Behind a robot's upper arm, a bundle of six cables and hoses comes up from below and bends forward into a turning tube. It needs a cover against knocks and splashes.

Datum is the flat face that the cover stands on, at the centre of the tube; z points back. The face has four M6 threads on a radius of 133, at 45° to the vertical, and is flat to a radius of 145, where the counterbores of other screws begin. The tube is 60 across and ends at z 4.

The bundle enters vertically from below at z 44, through a bought rubber grommet for a 50 mm hole in sheet about 2.3 thick. It swings back to z 65 at its middle before it turns into the tube, and is about 34 across. The tube turns ±300°, so the bundle twists and must not rub on edges.

We make 200 robots a year, each with one of these.

A round cup suits a bundle that twists about its own centre, and spinning makes one over a simple former, without a press tool. I use 3003-H14 aluminium, 2.28 mm thick to suit the grommet, and paint it. The alloy spins easily when soft, but H14 is half hard and could split in so deep a cup, so the blank is annealed first.

The bundle's outside reaches z 65 + 17 = 82, so the room inside is 100 mm high. Its inner radius is 116 mm. The roof runs into the wall with a 28 mm radius, which leaves the cables no corner.

The grommet needs a plain cylindrical wall. Its 50 mm hole spans z 19 to 69. The root bend ends at about z 7 and the roof's radius starts at z 72, so it sits between them.

The flange goes out to a radius of 142 mm. The screw heads, 10 mm across on the 133 mm radius, clear the root bend by nearly 5 mm and stay 4 mm inside the rim. The four holes are 6.6 mm, drilled in a jig.

The part in CadQuery (millimetres):

```python
"""Cable hood. z points back, as in the brief, and y points up."""

import cadquery as cq

CLEAR = 6.6  # M6, ISO 273 medium
HOOD_R, HOOD_FLANGE_R, HOOD_HEIGHT, HOOD_THICK, HOOD_CORNER, HOOD_ROOT, HOOD_BOLT_R, HOOD_HOLE = 116, 142, 100, 2.28, 28, 5, 133, (50, 44)

t = HOOD_THICK
hood = (
    cq.Workplane("XZ")
    .moveTo(0, HOOD_HEIGHT)
    .lineTo(HOOD_R - HOOD_CORNER, HOOD_HEIGHT)
    .tangentArcPoint((HOOD_R, HOOD_HEIGHT - HOOD_CORNER), relative=False)
    .lineTo(HOOD_R, HOOD_ROOT + t)
    .tangentArcPoint((HOOD_R + HOOD_ROOT + t, 0), relative=False)
    .lineTo(HOOD_FLANGE_R, 0)
    .lineTo(HOOD_FLANGE_R, t)
    .lineTo(HOOD_R + t + HOOD_ROOT, t)
    .tangentArcPoint((HOOD_R + t, t + HOOD_ROOT), relative=False)
    .lineTo(HOOD_R + t, HOOD_HEIGHT - HOOD_CORNER)
    .tangentArcPoint((HOOD_R - HOOD_CORNER, HOOD_HEIGHT + t), relative=False)
    .lineTo(0, HOOD_HEIGHT + t)
    .close()
    .revolve(360, (0, 0, 0), (0, 1, 0))
)

bolt_holes = cq.Workplane("XY").workplane(offset=-1).polarArray(HOOD_BOLT_R, 45, 360, 4).circle(CLEAR / 2).extrude(t + 2)
cable_hole = (
    cq.Workplane("XZ")
    .workplane(offset=HOOD_R + t - 8)
    .center(0, HOOD_HOLE[1])
    .circle(HOOD_HOLE[0] / 2)
    .extrude(10)
)

result = hood.cut(bolt_holes).cut(cable_hole)
```
